Inside a slotted 32 mm barrel this piece takes up to 643 N of air thrust from two end rings and hands it to drive blocks outside. From the bore axis, the slot is 4 mm wide up to 18.4 mm, then 5.8 mm wide up to the barrel's top at 23.5 mm; the blocks, 36 mm wide, sit at 38 mm on M6 screws spaced 90 × 27 mm and push at 43 mm. Two steel bands must pass through it untouched, a 6.8 mm one at 9.6 mm and a 16 mm one at 29.6 mm from the axis, each on plastic guides 2.1 mm thick that clip on at both ends. The end rings have 17.8 mm spigots, 20 mm long, and shoulders 120 mm apart, each keyed by a cross bar of 8 × 5 mm, 47 mm from the middle, which is also the magnet for the switches outside. Four kinds of plastic parts snap or slide into the piece too. A slide shoe, 8.8 mm wide (9.6 mm over its barbs) and 118.6 mm long, sits in each side of the body and hooks in 11 mm from the axis. Two side wipers, 144.6 mm long with dovetail roots 3.1 mm wide and 2.1 mm high, run 27 mm apart under the carrier. An end scraper lies on each end of the carrier, 73 mm from the middle, and its barbed arms, 2 mm high, catch in 4 mm cross holes 63 mm from the middle and 34 mm from the axis. Each band guide has a 3.8 mm peg, 0.6 mm high, that drops into the outer channel's floor 26 mm from the middle. Yearly need is 5,000.

Thrust has to pass from a round body through a narrow slot to a wide carrier, and one extrusion in 6063-T6 does that without a joint.

The neck in the slot is 3.2 mm thick, 0.4 mm clear on each side, and 76 mm long between the windows milled for the bands. Thrust bends it lengthwise: 643 N × 28 mm over 3.2 × 76² / 6 gives under 6 MPa.

The body is 30.6 mm across, so it stays off the bore, with an 18 mm hole for the spigots and cross slots for the key bars. The bands' levels and their guides put the inner passage's roof at 12 mm and the outer channel's floor at 27.4 mm. The channel is 17 mm wide for the 16 mm band. The carrier's underside lies at 24.5 mm, 1 mm over the barrel, and its M6 threads go right through.

The part in FreeCAD (millimetres):

```python
"""Piston. Body, yoke and carrier in one; both bands pass through the windows at its ends, and touch none of it."""

import FreeCAD as App
import Part
from FreeCAD import Vector
from math import sqrt

BORE = 32
DIE_R = 0.4  # least corner of an extrusion
SINK = 0.3  # the countersink on a thread
SLOT_W, SLOT_OUTER_W, SLOT_LEDGE = 4, 5.8, 18.4
BODY_D, BODY_FLAT, BODY_END, VOID_D = 30.6, 15, 60, 18
WAY_W, WAY_ROOF, WINDOW_AT, WINDOW_R = 9.4, 12, 38, 4.5  # the inner band's way
NECK_PLAY = 0.4
CARRIER_W, CARRIER_TOP, CARRIER_UNDER, CARRIER_END, CARRIER_GRID = 36, 38, 24.5, 73, (90, 27)
CHANNEL_W, CHANNEL_FLOOR = 17, 27.4
SHOE_W = 9
SHOE_FLOOR = 10.5
SHOE_CATCH = 11
SIDE_W = 2.2
SIDE_ROOT_W = 3.8
SIDE_DEPTH = 2.2
MAGNET_W = 8
MAGNET_T = 5
MAGNET_X = 47
MAGNET_PLAY = 0.2
MAGNET_SLOT_W, MAGNET_SLOT_T = MAGNET_W + MAGNET_PLAY, MAGNET_T + MAGNET_PLAY
CATCH_D = 4
CATCH_X = 63
CATCH_Z = 34
SHOE_TIP = SHOE_CATCH - 1.5
PEG_X = 26
PEG_HOLE = 4
PEG_DEPTH = 1


def spaced(count, pitch):
    return [(k - (count - 1) / 2) * pitch for k in range(count)]


SIDES = (1, -1)
CARRIER_HOLES = [(s * CARRIER_GRID[0] / 2, y) for s in SIDES for y in spaced(2, CARRIER_GRID[1])]


def mirrored(points, x=1, y=1):
    """A symmetric outline from its one half."""
    return [*points, *[(x * a, y * b) for a, b in reversed(points)]]


def at_end(points):
    """Points (y, z) of the section, placed at the low end of the carrier."""
    return [Vector(-CARRIER_END, y, z) for y, z in points]


def line(points):
    return Part.makePolygon(at_end(points)).Edges


def arc(*points):
    return Part.Arc(*at_end(points)).toShape()


def tapped(d, depth, sink=SINK):
    """A through thread down from z = 0, with its countersink."""
    thread = Part.makeCylinder(d / 2, depth, Vector(0, 0, -depth))
    return thread.fuse(Part.makeCone(d / 2, d / 2 + sink, sink, Vector(0, 0, -sink)))


def piston_section():
    neck, upper, step = SLOT_W / 2 - NECK_PLAY, SLOT_OUTER_W / 2 - NECK_PLAY, SLOT_LEDGE + NECK_PLAY
    r, void_r, side = BODY_D / 2, VOID_D / 2, CARRIER_GRID[1] / 2
    flat_end = sqrt(r**2 - BODY_FLAT**2)
    shoe_end = sqrt(r**2 - (SHOE_W / 2)**2)
    way_end = sqrt(void_r**2 - (WAY_W / 2)**2)
    diagonal = r / sqrt(2)

    yoke = mirrored([(flat_end, BODY_FLAT), (neck, BODY_FLAT), (neck, step), (upper, step + 1), (upper, CARRIER_UNDER),
                     (side - SIDE_W / 2, CARRIER_UNDER), (side - SIDE_ROOT_W / 2, CARRIER_UNDER + SIDE_DEPTH),
                     (side + SIDE_ROOT_W / 2, CARRIER_UNDER + SIDE_DEPTH), (side + SIDE_W / 2, CARRIER_UNDER),
                     (CARRIER_W / 2, CARRIER_UNDER), (CARRIER_W / 2, CARRIER_TOP),
                     (CHANNEL_W / 2, CARRIER_TOP), (CHANNEL_W / 2, CHANNEL_FLOOR)], x=-1)
    shoe = mirrored([(shoe_end, SHOE_W / 2), (SHOE_CATCH, SHOE_W / 2), (SHOE_CATCH, SHOE_W / 2 + 1.2), (SHOE_TIP, SHOE_W / 2 + 1.2),
                     (SHOE_TIP, SHOE_W / 2 - 0.3), (SHOE_FLOOR, SHOE_W / 4)], y=-1)
    outline = Part.Wire([
        *line(yoke),
        arc(yoke[-1], (-diagonal, diagonal), (-shoe_end, SHOE_W / 2)),
        *line([(-y, z) for y, z in shoe]),
        arc((-shoe_end, -SHOE_W / 2), (0, -r), (shoe_end, -SHOE_W / 2)),
        *line(shoe[::-1]),
        arc(shoe[0], (diagonal, diagonal), yoke[0]),
    ])
    way = [(-WAY_W / 2, way_end), (-WAY_W / 2, WAY_ROOF), (WAY_W / 2, WAY_ROOF), (WAY_W / 2, way_end)]
    void = Part.Wire([*line(way), arc(way[-1], (0, -void_r), way[0])])
    return Part.Face([outline, void])


def window(width, floor):
    """The cut for a band at the +x end, with round corners at its inner end."""
    box = Part.makeBox(CARRIER_END, width, CARRIER_TOP, Vector(WINDOW_AT, -width / 2, floor))
    inner = [e for e in box.Edges if e.BoundBox.XMax < WINDOW_AT + 1 and e.BoundBox.ZLength > 1]
    return box.makeFillet(WINDOW_R, inner)


p = piston_section().extrude(Vector(2 * CARRIER_END, 0, 0))
p = p.makeFillet(DIE_R, [e for e in p.Edges if e.BoundBox.XLength > CARRIER_END])

for width, floor in ((CHANNEL_W, SLOT_LEDGE), (WAY_W, 0)):
    cutter = window(width, floor)
    for angle in (0, 180):
        p = p.cut(cutter.rotated(Vector(0, 0, 0), Vector(0, 0, 1), angle))
    p = p.removeSplitter()

end = Part.makeBox(CARRIER_END, CARRIER_W, BORE, Vector(BODY_END, -CARRIER_W / 2, -BORE / 2))
for angle in (0, 180):
    p = p.cut(end.rotated(Vector(0, 0, 0), Vector(0, 0, 1), angle))

for x, y in CARRIER_HOLES:
    p = p.cut(tapped(6, CARRIER_TOP - CARRIER_UNDER).translated(Vector(x, y, CARRIER_TOP)))

for s in SIDES:
    p = p.cut(Part.makeCylinder(PEG_HOLE / 2, PEG_DEPTH, Vector(s * PEG_X, 0, CHANNEL_FLOOR - PEG_DEPTH)))
    p = p.cut(Part.makeBox(MAGNET_SLOT_W, 2 * CARRIER_W, MAGNET_SLOT_T,
                           Vector(s * MAGNET_X - MAGNET_SLOT_W / 2, -CARRIER_W, -MAGNET_SLOT_T / 2)))
    p = p.cut(Part.makeCylinder(CATCH_D / 2, 2 * CARRIER_W, Vector(s * CATCH_X, -CARRIER_W, CATCH_Z), Vector(0, 1, 0)))

result = p.removeSplitter()
Part.show(result)
```
